A free-standing lamp column of 18.5 kg rests on two parallel legs, each with two levelling feet. Design the leg.

Measure along the leg from the midpoint between its feet, front negative. The feet sit at -117 and +117 mm. Each has an M8 stud, threaded from 13 to 44 mm above the desk, and takes a 6.8 mm high lock nut on top of the leg.

The column's base plate lies on the leg with its underside 34.2 mm above the desk. Two M6 x 20 bolts come down through a 1.6 mm washer and the 4.76 mm plate, at -33 and +50 mm.

Worst load: the column rocks and one leg takes all 181 N through the two bolts. The room is heated and dry. We need two a year.

Between the stud's hexagon at 13 mm and the base plate at 34.2 mm there is 21 mm of height. A 17.46 mm square steel bar fits with 3.8 mm to spare below, and 9.8 mm of stud stands above it for the 6.8 mm lock nut.

With 181 N shared by the two bolts, the bending moment at the front bolt is about 84 N x 84 mm = 7.1 N m. Across the M6 hole the section modulus is 582 mm³, so the stress is 12 MPa. The bar is far stronger than it needs to be. Its solid depth gives the threads a long hold: the M6 bolts reach 13.6 mm into it, and the studs run through its full height.

The leg is sawn to 254 mm, which leaves 10 mm beyond each foot's centre. Four through holes are drilled and tapped, two M8 and two M6. Nothing is welded or milled. Powder coat protects it.

The part in CadQuery (millimetres):

```python
"""Leg. The origin is in the middle of the bar, 25.5 mm above the desk; y runs along it, front negative.
LEG_Y and LEG_BOLTS_Y count from a line on the column, 65 mm behind the leg's middle."""

import cadquery as cq

LEG, LEG_L, LEG_Y = 17.462, 254, -65
LEG_BOLTS_Y = (-98, -15)
FOOT_SPAN = 234

LEG_FEET = (-FOOT_SPAN / 2, FOOT_SPAN / 2)
LEG_TAPS = [y - LEG_Y for y in LEG_BOLTS_Y]

result = (
    cq.Workplane("XY")
    .box(LEG, LEG_L, LEG)
    .faces(">Z")
    .workplane(origin=(0, 0, 0))
    .pushPoints([(0, y) for y in LEG_FEET])
    .hole(8)
    .faces(">Z")
    .workplane(origin=(0, 0, 0))
    .pushPoints([(0, y) for y in LEG_TAPS])
    .hole(6)
)
```
